Needed at 1,000 a year, this member runs under the upper rail of a fork frame and links it to the side plates, 572 mm either side of the middle, and to two loader pads, 110 mm behind the front face and starting 290 mm from the middle. In the worst case two forks pull the rail forward with 14.9 kN each, 65 mm either side of the middle. Given as (distance from the middle, depth from the front face), it must let through two 16 mm bulkhead fittings at (400, 58) and (400, 94) and two hoses in 22 mm guards, 31 mm apart, around (-522, 78), and must hold a hose clamp by an M8 screw at (20, 76) and a hose clip by another at (20, 46).

The pull acts front to back, so I set a plate on edge where its full depth resists it. It is 12.7 mm S355, 1,144 x 110 mm, laser cut and painted with the frame.

If only the side plates held it, the bending at the middle would be 14.9 kN x 507 mm = 7.6 kN·m. With the two screw holes taken off, the modulus is about 24,150 mm³, which gives 313 MPa, under the 355 MPa yield. The pads lower that.

The large opening is a 74 x 38 mm slot near one end, where the bending is small. Both hoses pass it side by side, 53 mm across. The fittings get 16.5 mm holes. The two M8 holes for the screws are narrower than the plate is thick, so they are drilled and tapped.

CAD program (CadQuery, mm):

```python
"""Rib."""

import cadquery as cq

THICK = 12.7
HALF = 572  # inside of the side plates
RIB_H = 110  # from the front face to the back edge, on which the pads lie
LOOP_SLOT, LOOP_SLOT_AT = (74, 38), (-522, 78)  # the hoses' way through the rib, which keeps them beyond the tine's travel
AXIS_Z = 58
UNION_D = 16
TEE_X = 400
TEE_ZS = (AXIS_Z, 94)
CLAMP_X = 20
CLAMP_SCREW = 8
RIB_CLIP_AT = (20, 46)

rib = (
    cq.Workplane("XY")
    .rect(2 * HALF, RIB_H)
    .extrude(THICK)
    .translate((0, RIB_H / 2, 0))
)
rib = rib.cut(cq.Workplane("XY").center(*LOOP_SLOT_AT).slot2D(*LOOP_SLOT).extrude(THICK))
rib = rib.cut(
    cq.Workplane("XY")
    .pushPoints([(TEE_X, z) for z in TEE_ZS])
    .circle((UNION_D + 0.5) / 2)
    .extrude(THICK)
)
rib = rib.cut(
    cq.Workplane("XY")
    .pushPoints([(CLAMP_X, sum(TEE_ZS) / 2), RIB_CLIP_AT])
    .circle(CLAMP_SCREW / 2)
    .extrude(THICK)
)

result = rib
```
